This part joins the turning case of a robot's waist reducer to the column above. Heights count from the robot's mounting face. The case's face lies at 450 mm, with a 420 mm pilot, 12 high, and sixteen M16 threads on a 455 mm circle. The column's face lies at 500 mm, with two 12 mm dowels and 24 M12 threads, 21 of them on a 600 mm circle. In the oil-filled gear room above, an idler's 20 mm stub stands 252 mm from the axis and a drive shaft's 52 mm bearing 372 mm, on one radius. The part shields the reducer down to 300 mm. At the end of travel it pushes a stop finger, which stands 342 to 387 mm out and 252 to 366 mm high, with 200 kN. A switch cam is screwed to its rim. A gauge in the base, 350 mm from the axis and opposite the finger, feels upward for a notch at 305 mm that marks the waist's zero. It carries 9 kN m of torque and about 10 kN m of tilt. Yearly need: 300.

Flange, oil floor, shield and stop lug all turn together, so I make them one sand casting in A356-T6, milled from both sides.

The top is 660 mm across, with a lobe round the drive shaft's bearing that reaches 548 mm from the axis. It is 21 mm thick under the column's screws, which come from below. The reducer's screws come from above, with their heads and washers sunk 21 mm. A 15 mm deep bore centres the reducer's pilot.

The seats for stub and bearing are bored in the same set-up, because their distance sets the gear mesh. Both are blind, 30 mm deep in bosses, so no oil runs out through them.

A skirt hangs round the reducer, its wall thinning from 16 to 8 mm downward. At the finger's height the stop lug is about 45 mm wide and reaches 379 mm from the axis, well past the finger's inner edge. It runs up the full height of the skirt into the top flange, with a thickened skirt behind it and a buttress beside it, to spread the 200 kN.

The part in build123d (millimetres):

```python
"""Turntable."""

import functools
import math
from collections import namedtuple
from build123d import *

STOCK, DRAFT, PLAY = 3, 1.5, 0.12  # PLAY: more room for a pilot in a milled seat that only centres it
SLIP = 0.02
PITCH = {3: 0.5, 4: 0.7, 5: 0.8, 6: 1, 8: 1.25, 10: 1.5, 12: 1.75, 16: 2, 20: 2.5, 24: 3}
CLEAR = {3: 3.4, 4: 4.5, 5: 5.5, 6: 6.6, 8: 9, 10: 11, 12: 13.5, 16: 17.5, 20: 22, 24: 25}
HEAD = {3: (5.5, 2.5), 4: (7, 3), 5: (8.5, 4), 6: (10, 5), 8: (13, 6), 10: (16, 8), 12: (18, 10), 16: (24, 14), 20: (30, 17)}  # ISO 4762: head, key
WASHER = {12: (13, 24, 2.5), 16: (17, 30, 3)}  # ISO 7089, 300 HV: under each highly loaded head that would bear on aluminium
UP, DOWN = (0, 0, 1), (0, 0, -1)
STOP_DIR = -61
STOP_Z = 318
WAIST_LUG = 54
GAUGE_LONG, GAUGE_GAP = 48, 3
GAUGE_REACH = GAUGE_LONG + GAUGE_GAP
RING_D, RING_BOTTOM, SPLIT, TURNTABLE_THICK = 660, 300, 500, 21
WAIST_CASE = 420
WAIST_TOP = 450
WAIST_CASE_PCD = 455
COLUMN_PCD = 600
MODULE = 3
PINION_TEETH = 22
IDLER_TEETH = 58
CENTRE_TEETH = 110
GEAR_DIR = -57
IDLER_R = MODULE * (CENTRE_TEETH + IDLER_TEETH) / 2
PINION_R = IDLER_R + MODULE * (IDLER_TEETH + PINION_TEETH) / 2
PINION_BEARING = (25, 52, 15)  # 1205: it carries the end of the motor's shaft, and floats endwise in the turntable
SHELF_HALF = 135
WAIST_SCREW_SINK = 21


def polar(r, angle):
    return r * math.cos(math.radians(angle)), r * math.sin(math.radians(angle))


def circle_of(pcd, count, start=0, about=(0, 0)):
    return [(about[0] + x, about[1] + y) for x, y in (polar(pcd / 2, start + 360 * k / count) for k in range(count))]


AXIS = [(0, 0)]
SLOPE = math.tan(math.radians(DRAFT))
IDLER_AT, PINION_AT = polar(IDLER_R, GEAR_DIR), polar(PINION_R, GEAR_DIR)


def normals(circles):
    """The way that each tangent faces, from one circle to the next."""
    return [math.degrees(math.atan2(v - y, u - x) - math.acos((p - q) / math.hypot(u - x, v - y))) for (x, y, p), (u, v, q) in zip(circles, [*circles[1:], circles[0]])]


def belt(circles, inset=0.0, z=0.0):
    """The outline that wraps circles (x, y, r) anticlockwise; a negative r is a hollow."""
    rounds = [(Vector(x, y, z), r - inset) for x, y, r in circles]
    pairs = list(zip(rounds, rounds[1:] + rounds[:1]))
    ways, edges = normals(circles), []
    for k, ((a, p), (b, q)) in enumerate(pairs):
        sweep = (ways[k] - ways[k - 1]) % 360 - 360 * (p < 0)
        arc = [a + Vector(polar(p, ways[k - 1] + sweep * f)) for f in (0, 0.5, 1)]
        edges += [Edge.make_three_point_arc(*arc), Edge.make_line(arc[2], b + Vector(polar(q, ways[k])))]
    return Wire(edges)


def corners(x0, x1, y0, y1, r):
    return [(x0 + r, y0 + r, r), (x1 - r, y0 + r, r), (x1 - r, y1 - r, r), (x0 + r, y1 - r, r)]


def centred(long, wide, r, at=(0, 0)):
    return corners(at[0] - long / 2, at[0] + long / 2, at[1] - wide / 2, at[1] + wide / 2, r)


def slab(circles, z0, z1, edges=(0, 0), parting=None, inset=0.0):
    """A plate on that outline, its lower and upper edges rounded, with draft from the parting if it has one."""
    if parting is None:
        solid = Solid.extrude(Face(belt(circles, inset, z0)), (0, 0, z1 - z0))
    else:
        levels = [z0, parting, z1] if z0 < parting < z1 else [z0, z1]
        solid = Solid.make_loft([belt(circles, inset + SLOPE * abs(z - parting), z) for z in levels], ruled=True)
    for radius, end in zip(edges, (0, -1)):
        if radius:
            solid = solid.fillet(radius, solid.faces().sort_by(Axis.Z)[end].edges())
    return solid


def boss(d, root, tip, at=(0, 0), edge=0, slope=SLOPE):
    """A drafted round, d across at its tip."""
    way = Plane((*at, root), z_dir=UP if tip > root else DOWN)
    high = abs(tip - root)
    solid = Solid.make_cone(d / 2 + slope * high, d / 2, high, way) if slope else Solid.make_cylinder(d / 2, high, way)
    return solid.fillet(edge, solid.faces().sort_by(Axis.Z)[-1 if tip > root else 0].edges()) if edge else solid


def rod(d, z0, z1, at=(0, 0)):
    return boss(d, z0, z1, at, slope=0)


def block(x0, x1, y0, y1, z0, z1):
    return Solid.make_box(x1 - x0, y1 - y0, z1 - z0, Plane((x0, y0, z0)))


def remove(*solids):
    add(list(solids), mode=Mode.SUBTRACT)


Cut = namedtuple("Cut", "kind at along d depth more")


def cuts(kind, spots, z, way, d, depth, more=0, on=Plane.XY):
    return [Cut(kind, on.from_local_coords((x, y, z)), on.z_dir * way, d, depth, more) for x, y in spots]


def faced(spots, z, way, d, free=0, stock=STOCK, on=Plane.XY):
    """A round face at z; free is the diameter that is open already."""
    return cuts("face", spots, z - way * stock, way, d, stock, free, on)


def bored(spots, z, way, d, depth, free=0, on=Plane.XY):
    """A seat with a lead-in chamfer."""
    return cuts("bore", spots, z, way, d, depth, free, on)


def drilled(spots, z, way, d, depth, on=Plane.XY):
    return cuts("drill", spots, z, way, d, depth, 0, on)


def reamed(spots, z, way, d, depth, on=Plane.XY):
    return cuts("ream", spots, z, way, d, depth, 0, on)


def tapped(spots, z, way, d, depth, pitch=0, on=Plane.XY):
    return cuts("tap", spots, z, way, d, depth, pitch or PITCH[d], on)


def sunk(spots, z, way, d, depth, on=Plane.XY):
    """A flat-bottomed hole or spot face."""
    return cuts("sink", spots, z, way, d, depth, 0, on)


def counterbored(spots, z, way, screw, head_depth, depth, on=Plane.XY, washer=False):
    return sunk(spots, z, way, (WASHER[screw][1] if washer else HEAD[screw][0]) + 2, head_depth, on) + drilled(spots, z, way, CLEAR[screw], depth, on)


def gauge_notch(on):
    return drilled(AXIS, -GAUGE_REACH, -1, 10, 1, on)


def pilot(c):
    """Diameter and depth of the drill that goes before a tap or a reamer."""
    if c.kind == "tap":
        return round(c.d - c.more + 0.01, 1), c.depth + 3 * c.more
    if c.kind == "ream":
        return (c.d - 0.1, c.depth + 2) if c.d <= 13 else (c.d - 0.5, c.depth)
    return c.d, c.depth


LEAD = 0.8


def machine(features):
    for c in features:
        r, (d, deep) = c.d / 2, pilot(c)
        if c.kind == "flat":
            yield Plane(c.at, x_dir=c.more, z_dir=c.along) * block(-c.more.length / 2, c.more.length / 2, -r, r, 0, c.depth)
            continue
        if c.kind == "neck":
            yield Plane(c.at, z_dir=c.along) * (rod(c.more, 0, c.depth) - rod(c.d, 0, c.depth))
            continue
        if c.kind == "bore":
            shape = [(r + LEAD, 0), (r, LEAD), (r, c.depth), (0, c.depth)]
        elif c.kind == "spigot":
            shape = [(r - LEAD, 0), (r, LEAD), (r, c.depth), (c.more / 2, c.depth), (c.more / 2, -1), (0, -1)]
        elif c.kind == "countersink":
            shape = [(r, 0), (0, r)]
        elif c.kind in ("face", "sink", "groove"):
            shape = [(r, 0), (r, c.depth), (0, c.depth)]
        else:
            shape = [(r, 0), *([(r, c.depth), (d / 2, c.depth)] if d < c.d else []), (d / 2, deep), (0, deep + 0.3 * d)]
        tool = Solid.revolve(Face(Wire.make_polygon([(x, 0, z) for x, z in [(0, 0), *shape]])), 360, Axis.Z)
        yield Plane(c.at, z_dir=c.along) * tool


def cut(features):
    remove(*machine(features))


WAIST_LUG_DIR, WAIST_LUG_Z = STOP_DIR + 180, RING_BOTTOM + 5
A1_GAUGE = Plane((*polar(350, WAIST_LUG_DIR), WAIST_LUG_Z - GAUGE_REACH), z_dir=DOWN)
WAIST_CASE_SPOTS = circle_of(WAIST_CASE_PCD, 16, GEAR_DIR + 180 / 16)
COLUMN_SPOTS = [at for k, at in enumerate(circle_of(COLUMN_PCD, 30, GEAR_DIR + 52)[:22]) if k != 20] + [(PINION_AT[0] + x, PINION_AT[1] + y) for x, y in ((-108, -112), (110, -110), (116, 60))]
COLUMN_PINS = [polar(COLUMN_PCD / 2, GEAR_DIR + a) for a in (94, 250)]
SHELF_CORNERS = centred(2 * SHELF_HALF, 2 * SHELF_HALF, 30, PINION_AT)[:2]
SHELF_REAR = [(SHELF_CORNERS[1][0] + SLOPE * (y - SHELF_CORNERS[1][1]), y, 30) for y in (-180, -150)]
SHELF_OUTLINE = [(-148, -258, 30), *SHELF_CORNERS, SHELF_REAR[0], (-150, -180, 30)]
GEAR_CASE = [*SHELF_OUTLINE[:3], SHELF_REAR[1], (280, -40, 30)]
CAM_Z = 335
CAM_HIGH = 40
CAM_DIR = 180
CAM_R = RING_D / 2 - SLOPE * (SPLIT + STOCK - CAM_Z - CAM_HIGH / 2)
RIM_ANGLES = range(CAM_DIR - 30, CAM_DIR + 270, 30)  # three screws hold the cam; the others close its spare places
RIM = [Plane((*polar(CAM_R, a), CAM_Z), z_dir=(*polar(1, a), 0)) for a in RIM_ANGLES]
TURNTABLE_SEATS = (faced(AXIS, SPLIT, -1, RING_D + 10, WAIST_CASE - 14) + faced([PINION_AT], SPLIT, -1, 390) + faced([(0, -340)], SPLIT, -1, 410)
                   + faced([(310, -125)], SPLIT, -1, 150) + faced([polar(330, WAIST_LUG_DIR - 4)], SPLIT, -1, 230)
                   + bored([PINION_AT], SPLIT, -1, PINION_BEARING[1] + SLIP, 30) + bored([IDLER_AT], SPLIT, -1, 20, 30)  # both shafts' seats in one set-up
                   + faced(AXIS, WAIST_TOP, 1, 530, WAIST_CASE - 14) + bored(AXIS, WAIST_TOP, 1, WAIST_CASE + PLAY, 15, WAIST_CASE - 10))
TURNTABLE_HOLES = (counterbored(WAIST_CASE_SPOTS, SPLIT, -1, 16, WAIST_SCREW_SINK, 52, washer=True) + reamed(COLUMN_PINS, SPLIT, -1, 12, 14)
                   + drilled(COLUMN_SPOTS, SPLIT, -1, CLEAR[12], 24) + sunk(COLUMN_SPOTS, SPLIT - TURNTABLE_THICK - 3, 1, WASHER[12][1] + 1, 3)
                   + [c for on in RIM for c in tapped(AXIS, 0, -1, 8, 14, on=on)] + gauge_notch(A1_GAUGE))


@functools.cache
def turntable_casting():
    face, under = SPLIT + STOCK, SPLIT - TURNTABLE_THICK - 1
    skirt = RING_D - 2 * SLOPE * (face - RING_BOTTOM)
    with BuildPart() as part:
        add(boss(skirt, face, RING_BOTTOM, edge=3))
        with Locations(Rot(0, 0, WAIST_LUG_DIR)):  # lug of the waist stop, on a thickened skirt and under a buttress
            add(slab(corners(305, 384, -WAIST_LUG / 2, WAIST_LUG / 2, 8), WAIST_LUG_Z, face, (2, 0), face))
            add(boss(408, face, RING_BOTTOM + 4, (130, 0)))
            add(slab([(300, -110, 10), (373, -38, 10), (373, 0, 10), (300, 0, 10)], STOP_Z + 76, face, (3, 0), face))
        remove(boss(COLUMN_PCD + 27, RING_BOTTOM, under, edge=3, slope=0.02))
        add(slab(GEAR_CASE, under, face, (4, 0), face))
        add(boss(512, under, WAIST_TOP - STOCK))
        add([boss(56, under, WAIST_TOP + 4, IDLER_AT, 4), boss(74, under, SPLIT - 38, PINION_AT, 6)])
        remove(boss(WAIST_CASE - 10, WAIST_TOP - STOCK, face))
    return part.part


casting = turntable_casting()
features = TURNTABLE_SEATS + TURNTABLE_HOLES

with BuildPart() as part:
    add(casting)
    cut(features)

result = part.part
```
